Inside a small gearbox one free-running gear turns the drive through a right angle and passes it on, at about 3,500 rpm unloaded and 0.0064 N m at stall. Its axis is a fixed 1.5 mm steel pin, with heights taken from the motor's axis, which crosses the pin's: the nylon motor pinion (8 teeth, module 0.5, 5.3 mm over the tips) lies 3.2 to 8.2 mm out from the pin and must turn 2.75 times as fast, while the next nylon wheel (23 teeth, shifted in by 0.4 module) turns 7.75 mm away between heights −1.3 and 0.7, on its own 1.5 mm pin, and must go 2.875 times slower. Housing bosses stop the gear at −4.5 and 1.15; 80,000 a year are needed, running greased indoors.

Both ratios fix the teeth: 8 × 2.75 = 22 on the face and 23 / 2.875 = 8 on the pinion above. Acetal suits the two nylon partners and slides well on steel. Everything can be drawn along the axis, so one simple mould makes it.

The wheel is 13.4 mm across, which clears the neighbouring pin by 0.3 mm. Its face teeth run from 5.3 to 6.6 mm radius and are shaped as the pinion would generate them, with flatter flanks toward the outside. Both ends are eased, so that contact stays in the middle when the parts scatter. Their tips end at −1.75, below the next wheel.

The upper pinion is 5.3 mm across and misses the end of the motor's shaft by 0.55 mm. It reaches from −2.9 to 1.0, past both faces of its partner. The face teeth push the gear down onto its boss, so all 0.15 mm of end play is above. The web is sunk 0.6 mm from below to hide the gate's stub.

CAD program (CadQuery, mm):

```python
"""Crown gear."""

import math
import cadquery as cq

GEAR_PLAY = 0.05
PIN_LEAD_IN = 0.2
MODULE, PRESSURE_ANGLE, BACKLASH = 0.5, 20, 0.1
SHIFT, PINION_ADDENDUM, DEDENDUM = 0.4, 0.9, 1.25  # pinions are shifted out and their wheels in
PINION_ROOT_R = 0.15
Z_CROWN = 22
Z_CROWN_PINION = 8
CROWN_LEVELS = (-4.5, -2.9, 1.0)  # underside, top of the wheel, top of the pinion
CROWN_TOOTH = ((5.3, 1.15, 0.27, 0.66), (5.5, 1.15, 0.30, 0.92), (5.9, 1.15, 0.25, 1.19), (6.6, 1.05, 0.20, 1.39))
CROWN_FOOT, CROWN_D = 0.3, 13.4  # the flanks end this far above the wheel
WEB_RADII, WEB_SINK = (1.6, 3.7), 0.6  # each stepped wheel's web is sunk from below
GATE_D, GATE_STUB = 0.8, 0.5  # the most that its pin gate leaves there, 0.1 short of the underside
PIN_D = 1.5


def polar(radius, angle):
    return radius * math.cos(math.radians(angle)), radius * math.sin(math.radians(angle))


def toothed(teeth, z0, z1, thinning=BACKLASH / 2):
    """A pinion of involute teeth with rounded roots, one of them centred on +x."""
    alpha, pitch = math.radians(PRESSURE_ANGLE), MODULE * teeth / 2
    base = pitch * math.cos(alpha)
    tip, root = pitch + MODULE * (SHIFT + PINION_ADDENDUM), pitch + MODULE * (SHIFT - DEDENDUM)
    thickness = MODULE * (math.pi / 2 + 2 * SHIFT * math.tan(alpha)) - thinning

    def half_angle(radius):
        roll = math.acos(min(1, base / radius))
        return math.degrees(thickness / (2 * pitch) + math.tan(alpha) - alpha - math.tan(roll) + roll)

    radii = [base + (tip - base) * f for f in (0, 0.15, 0.4, 0.7, 1)]
    outline = cq.Workplane("XY", origin=(0, 0, z0)).moveTo(*polar(root, -half_angle(root)))
    for k in range(teeth):
        mid = k * 360 / teeth
        outline = (
            outline.lineTo(*polar(base, mid - half_angle(base)))
            .spline([polar(r, mid - half_angle(r)) for r in radii[1:]], includeCurrent=True)
            .threePointArc(polar(tip, mid), polar(tip, mid + half_angle(tip)))
            .spline([polar(r, mid + half_angle(r)) for r in radii[-2::-1]], includeCurrent=True)
            .lineTo(*polar(root, mid + half_angle(root)))
            .threePointArc(polar(root, mid + 180 / teeth), polar(root, mid + 360 / teeth - half_angle(root)))
        )
    return (
        outline.close()
        .extrude(z1 - z0)
        .edges("|Z")
        .filter(lambda e: math.hypot(e.Center().x, e.Center().y) < root + 0.01)
        .fillet(PINION_ROOT_R)
    )


def stepped_gear(wheel, pinion_teeth, levels):
    """A wheel with a sunk web under its pinion, bored to run on a pin."""
    bore, (hub, rim), (under, face, top) = (PIN_D + GEAR_PLAY) / 2, WEB_RADII, levels
    web_profile = (
        cq.Sketch()
        .polygon([
            (hub, under),
            (rim, under),
            (rim - 0.2, under + WEB_SINK),
            (hub + 0.2, under + WEB_SINK),
            (hub, under),
        ])
        .vertices(">Y")
        .fillet(0.2)
    )
    web = cq.Workplane("XZ").placeSketch(web_profile).revolve(360, (0, 0, 0), (0, 1, 0))
    gate = (
        cq.Workplane("XY", origin=((hub + rim) / 2, 0, under + WEB_SINK))
        .circle(GATE_D / 2)
        .extrude(-GATE_STUB)
    )
    pin = (
        cq.Workplane("XZ")
        .polyline([
            (0, under),
            (bore + PIN_LEAD_IN, under),
            (bore, under + PIN_LEAD_IN),
            (bore, top),
            (0, top),
        ])
        .close()
        .revolve(360, (0, 0, 0), (0, 1, 0))
    )
    return wheel.union(toothed(pinion_teeth, face, top)).cut(web).union(gate).cut(pin)


under, face, _ = CROWN_LEVELS
sections = []  # the tooth's flanks lie flatter toward the outside
for radius, height, tip, foot in CROWN_TOOTH:
    flank = [(foot / 2, face), (foot / 2, face + CROWN_FOOT), (tip / 2, face + height)]
    points = flank + [(-y, z) for y, z in reversed(flank)]
    sections.append(cq.Wire.makePolygon([cq.Vector(radius, y, z) for y, z in points], close=True))
tooth = cq.Solid.makeLoft(sections, True)

teeth = cq.Workplane("XY").polarArray(0, 0, 360, Z_CROWN).eachpoint(lambda loc: tooth.moved(loc))
wheel = (
    cq.Workplane("XY", origin=(0, 0, under))
    .circle(CROWN_D / 2)
    .extrude(face - under)
    .union(teeth)
)

result = stepped_gear(wheel, Z_CROWN_PINION, CROWN_LEVELS)
```
